A robot's torso is a post with circuit boards on it. Design the skin round it. The datum is the top of the carriage cover on which it stands.
- Outline to match that cover: 130 wide, 160 deep, corners of 10 mm radius.
- A cap closes the top. Its edge is 332.6 up at the front and slopes evenly to 300.6 at the back. Its lip, 124.6 x 154.6, goes down inside the skin.
- Four spacers on the post end 2.5 inside the back face, with M4 threads 10 to each side of the middle, 72 and 272 up.
- With the cap lifted off, the skin must come away forward past the post and its boards, 60 wide.
- It carries no load but must stand a push by hand.
- Visible and painted, 100 a year.

The outline is the same at every height, so one flat sheet can be bent round it. That needs only a simple former, where a deep vacuum forming would need draft and thin out at the corners. It is ABS, 2.5 mm thick, cut flat, bent hot and painted. The blank is about 554 mm long, and the inner bend radius of 7.5 mm is three times the thickness.

The ends meet in the middle of the back with a 1 mm gap. Each is held by two M4 screws into the spacers, so the seam stays flat. With the screws out, the ends spring apart past the post. Each moves about 30 mm over a side 160 long, a strain of 3 x 2.5 x 30 / (2 x 160²) = 0.4 %, which ABS stands.

The top edge is cut to the cap's slope, 0.6 mm below it, and the lower edge stays 0.3 mm off the carriage cover. The cap's lip keeps the upper end in shape.

The part in CadQuery (millimetres):

```python
"""Torso shell. One sheet, bent round; its ends meet behind, and are sprung apart to take it off the post.

The top of the carriage cover is z = 428, and the front faces -y.
"""

import cadquery as cq

WALL = 2.5
FRONT_Y = -320
WAIST_BACK = -160
TORSO_X = 65
TORSO_R = 10
TORSO_Z = 428
APRON_TOP = 764
APRON_DROP = 0.2
SIDES = (1, -1)
CLEARANCES = {2.5: 2.9, 2.9: 3.4, 3: 3.4, 4: 4.5, 5: 5.5, 6: 6.6}

TORSO_SPACERS = [(10 * s, z) for s in SIDES for z in (500, 700)]  # on the back of the post
TORSO_SEAM = APRON_TOP - 4  # height at the front, falling towards the back

body = (
    cq.Workplane("YZ")
    .polyline([
        (FRONT_Y, TORSO_Z + 0.3),
        (WAIST_BACK, TORSO_Z + 0.3),
        (WAIST_BACK, TORSO_SEAM - APRON_DROP * (WAIST_BACK - FRONT_Y)),
        (FRONT_Y, TORSO_SEAM),
    ])
    .close()
    .extrude(TORSO_X, both=True)
    .edges("|Z")
    .fillet(TORSO_R)
    .cut(cq.Workplane("XY", origin=(0, WAIST_BACK, 0)).box(1, 20, 900, centered=(True, True, False)))
)

# the sheet is square to its outer face all along its edges
walls = body.faces().filter(lambda f: abs(f.normalAt().z) < 0.01 and f.Area() > 4000).vals()
first, *others = [wall.thicken(-WALL) for wall in walls]
part = cq.Workplane(obj=first.fuse(*others).clean())

screw_holes = (
    cq.Workplane("XZ", origin=(0, WAIST_BACK, 0))
    .pushPoints(TORSO_SPACERS)
    .circle(CLEARANCES[4] / 2)
    .extrude(WALL)
)

result = part.cut(screw_holes)
```
